This vessel ferments 200 litres of beer with 30 litres of foam room, and yeast must slide to its bottom outlet. It sits in a ring coned 38° a side, 94 mm in radius at its top, our height datum. Four 25 mm straps continue up that cone to a hoop of 309.75 mm inside radius, 265 to 290 mm up. Three outlet necks and a vent boss, ending in 45° cones from 41 down to 32 mm, join without crevices: one neck 87 mm below datum, two 81 and 216 mm up the slope, 6° off midway between straps, the boss on top, 227 mm off axis. The lid has a 277 mm bore, an inward thread to 263 mm, 12 mm pitch, and seals on a 248 mm circle. Wort weighs 2.7 kN; washing is at 60 °C; the level must show. Yearly: 600.

Natural HDPE shows the level and can be fused to necks of the same plastic. Rotational moulding suits 600 hollow pieces this size; it asks for an even wall, here 5 mm, rounded corners and a crowned roof.

The barrel is 617 mm across, narrowing to 606 mm at the knee, which leaves over 5 mm a side inside the hoop for moulding scatter and heat. With the cone it holds about 250 L.

The straps run straight on where the knee bulges past the cone, so four notches, 27 mm wide at their floors, let them through. They also stop the tank turning when the lid is twisted.

The side outlets sit on a flat pad 60 mm wide, and the boss on a flat in the roof, so each coned seat is even all round. The neck is moulded closed, then faced and cut to a 242 mm mouth, giving the seal a flat rim. Its thread is 7 mm deep and rounded, so that powder fills it.

The model, in FreeCAD:

```python
"""Tank. Heights are from the floor; the ring's top, the brief's datum, is at z = 480."""

import FreeCAD as App
import Part
from FreeCAD import Vector
from math import radians, sin, tan

LOWER_RING_R, LOWER_RING_TOP = 95, 480  # outside
LAND = 1
TANK_R = 617 / 2
WAIST_R = 606 / 2  # the barrel narrows below the mould line, which leaves room in the upper ring for moulding tolerance and heat
WALL = 5
CONE_ANGLE, TIP_ANGLE = 38, 60  # a side: the cone, and its blunter tip that drains into the dump port
TIP_Z, TAPER_Z, STEP_Z, KNEE_Z, SEAM_Z, EAVE_Z = 393, 401, 730, 738, 910, 1487
ROOF_Z, RIM_Z = 1513, 1560  # foot and top of the neck
EAVE_R, KNEE_R, CORNER_R, COVE_R = 16, 12, 10, 6
SEAM_W, SEAM_H = 3, 0.7
NECK_R = 130
MOUTH_D, RIM_STOCK = 242, 3  # cut out of and faced off the closed neck
PAD_W, PAD_H, PAD_FROM, PAD_TO = 60, 2, 40, 292  # flat for the side ports, along the cone from the lower ring
RAMP = 30  # sides of the pad, the notches and the boss's seat
NOTCH_W, NOTCH_DEPTH, NOTCH_FROM, NOTCH_L = 27, 1, 312, 70  # the straps pass the knee and key the tank
SIDE_PORTS = (216, 81)
BOSS_X, BOSS_Z, SEAT_R = 227, 1506, 28
TANK_TURN = -6  # the ports stand left of the middle, so that the knobs of the clamps on them clear the strap
PITCH, FLANK, NECK_TURNS, THREAD_START, THREAD_DROP = 12, 10, 1.5, -135, 7.5
RIDGE_H = 7
NECK_CREST = 5
RIDGE_HOLLOW, HOLLOW_TURNS = 0.7, 1.25  # the neck's wall draws in behind the ridge
THREAD_Z = RIM_Z - THREAD_DROP - NECK_TURNS * PITCH
BORE_R = 32 / 2
WELD_R = 20.5

ORIGIN, X_AXIS, Z_AXIS = Vector(0, 0, 0), Vector(1, 0, 0), Vector(0, 0, 1)


def slope(angle):
    return tan(radians(angle))


def cone_r(z):
    """The cone that tank, lower ring and straps share."""
    return LOWER_RING_R - LAND + (z - LOWER_RING_TOP) * slope(CONE_ANGLE)


def round_corners(*corners):
    """A closed wire on the XZ plane, from corners given as ((x, z), radius)."""
    points = [Vector(x, 0, z) for (x, z), _ in corners]
    bends = []
    for i, (_, radius) in enumerate(corners):
        p = points[i]
        if not radius:
            bends.append((p, None, p))
            continue
        back = (points[i - 1] - p).normalize()
        ahead = (points[(i + 1) % len(points)] - p).normalize()
        half = back.getAngle(ahead) / 2
        reach = radius / tan(half)
        middle = p + (back + ahead).normalize() * (radius / sin(half) - radius)
        bends.append((p + back * reach, middle, p + ahead * reach))
    edges = []
    for i, (start, middle, end) in enumerate(bends):
        edges.append(Part.LineSegment(bends[i - 1][2], start).toShape())
        if middle:
            edges.append(Part.Arc(start, middle, end).toShape())
    return Part.Wire(edges)


def shifted(place, y, z):
    """A place moved along its own y and z."""
    return place * App.Placement(Vector(0, y, z), App.Rotation())


ON_CONE = App.Placement(
    Vector(0, -cone_r(LOWER_RING_TOP), LOWER_RING_TOP), App.Rotation(X_AXIS, 90 + CONE_ANGLE)
)
PAD = shifted(ON_CONE, 0, PAD_H)
PORT_SEATS = [shifted(PAD, s, 0) for s in SIDE_PORTS] + [
    App.Placement(Vector(0, 0, TIP_Z), App.Rotation(X_AXIS, 180))
]
BOSS_SEAT = App.Placement(Vector(BOSS_X, 0, BOSS_Z), App.Rotation())
NECK_THREAD = App.Placement(Vector(0, 0, THREAD_Z), App.Rotation(Z_AXIS, THREAD_START))
NOTCHES = [
    App.Placement(ORIGIN, App.Rotation(Z_AXIS, 45 - TANK_TURN + 90 * k)) * ON_CONE for k in range(4)
]


def thread(foot_r, tip_r, tip_w, pitch, flank, turns, tip_round=0):
    """A trapezoid swept along a right-hand helix that starts at +x on z = 0."""
    foot = tip_w / 2 + abs(tip_r - foot_r) * slope(flank)
    section = round_corners(
        ((foot_r, -foot), 0),
        ((tip_r, -tip_w / 2), tip_round),
        ((tip_r, tip_w / 2), tip_round),
        ((foot_r, foot), 0),
    )
    helix = Part.Wire(Part.makeHelix(pitch, pitch * turns, foot_r).Edges)
    return helix.makePipeShell([section], True, True)


def tank_section(inset=0):
    """Half the closed moulding's section, at an inset from its outside."""
    taper, top = (cone_r(TAPER_Z), TAPER_Z), RIM_Z + RIM_STOCK
    tip = (cone_r(TAPER_Z) - (TAPER_Z - TIP_Z) * slope(TIP_ANGLE), TIP_Z)
    step, knee = (cone_r(STEP_Z), STEP_Z), (WAIST_R, KNEE_Z)
    eave, collar, head = (TANK_R, EAVE_Z), (NECK_R, ROOF_Z), (NECK_R, top)
    start = (-inset, TIP_Z)  # the inset brings this side back to the axis
    section = Part.Face(
        round_corners(
            (start, 0),
            (tip, CORNER_R),
            (taper, CORNER_R),
            (step, COVE_R),
            (knee, KNEE_R),
            ((TANK_R, SEAM_Z), 0),
            (eave, EAVE_R),
            (collar, COVE_R),
            (head, CORNER_R),
            ((-inset, top), 0),
        )
    )
    if inset:
        section = section.makeOffset2D(-inset)
    return section


def rectangle(width, length, z):
    x, y = width / 2, length / 2
    return Part.makePolygon(
        [Vector(-x, -y, z), Vector(x, -y, z), Vector(x, y, z), Vector(-x, y, z), Vector(-x, -y, z)]
    )


def ramped_block(place, width, length, height):
    """A block that widens at the ramp's angle from a rectangle centred on the place."""
    spread = 2 * abs(height) / slope(RAMP)
    block = Part.makeLoft(
        [rectangle(width, length, 0), rectangle(width + spread, length + spread, height)], True, True
    )
    block.Placement = place
    return block


def tank_form(inset):
    """The closed moulding as a solid: its outside, or its inside at an inset of one wall."""
    form = tank_section(inset).revolve(ORIGIN, Z_AXIS, 360)
    form = form.rotated(ORIGIN, Z_AXIS, 135 - TANK_TURN)  # the revolve's seam edge falls in a notch
    narrowing = inset * slope(RAMP / 2)
    pad = shifted(PAD, (PAD_FROM + PAD_TO) / 2, -inset)
    form = form.fuse(
        ramped_block(pad, PAD_W - 2 * narrowing, PAD_TO - PAD_FROM - 2 * narrowing, -3 * WALL)
    )
    seat_r = SEAT_R - narrowing
    form = form.fuse(
        Part.makeCone(
            seat_r + 4 * WALL / slope(RAMP),
            seat_r,
            4 * WALL,
            Vector(BOSS_X, 0, BOSS_Z - inset - 4 * WALL),
            Z_AXIS,
        )
    )
    for notch in NOTCHES:
        floor = shifted(notch, NOTCH_FROM + NOTCH_L / 2, -NOTCH_DEPTH - inset)
        form = form.cut(
            ramped_block(floor, NOTCH_W + 2 * narrowing, NOTCH_L + 2 * narrowing, 2 * WALL)
        )
    return form


def tank_outside():
    seam = Part.Face(  # the mould parts here
        Part.makePolygon([
            Vector(TANK_R - SEAM_H, 0, SEAM_Z - SEAM_W),
            Vector(TANK_R + SEAM_H, 0, SEAM_Z),
            Vector(TANK_R - SEAM_H, 0, SEAM_Z + SEAM_W),
            Vector(TANK_R - SEAM_H, 0, SEAM_Z - SEAM_W),
        ])
    ).revolve(ORIGIN, Z_AXIS, 360)
    ridge = thread(NECK_R - 2, NECK_R + RIDGE_H, NECK_CREST, PITCH, FLANK, NECK_TURNS, 2.5)
    ridge.Placement = NECK_THREAD
    return tank_form(0).fuse(seam).fuse(ridge)


hollow = thread(NECK_R - WALL - 0.5, NECK_R - WALL + RIDGE_HOLLOW, NECK_CREST, PITCH, 90 - RAMP, HOLLOW_TURNS)
hollow.Placement = NECK_THREAD
tank = (
    tank_outside()
    .cut(tank_form(WALL))
    .cut(hollow)
    .cut(Part.makeCylinder(TANK_R, 2 * RIM_STOCK, Vector(0, 0, RIM_Z)))
    .cut(Part.makeCylinder(MOUTH_D / 2, 2 * WALL, Vector(0, 0, RIM_Z - 2 * WALL)))
)
for seat in [*PORT_SEATS, BOSS_SEAT]:
    bore = Part.makeCylinder(BORE_R, 2 * WALL, ORIGIN, Vector(0, 0, -1))
    countersink = Part.makeCone(WELD_R, 0, WELD_R, ORIGIN, Vector(0, 0, -1))
    port = bore.fuse(countersink)
    port.Placement = seat
    tank = tank.cut(port)

result = tank
Part.show(result)
```
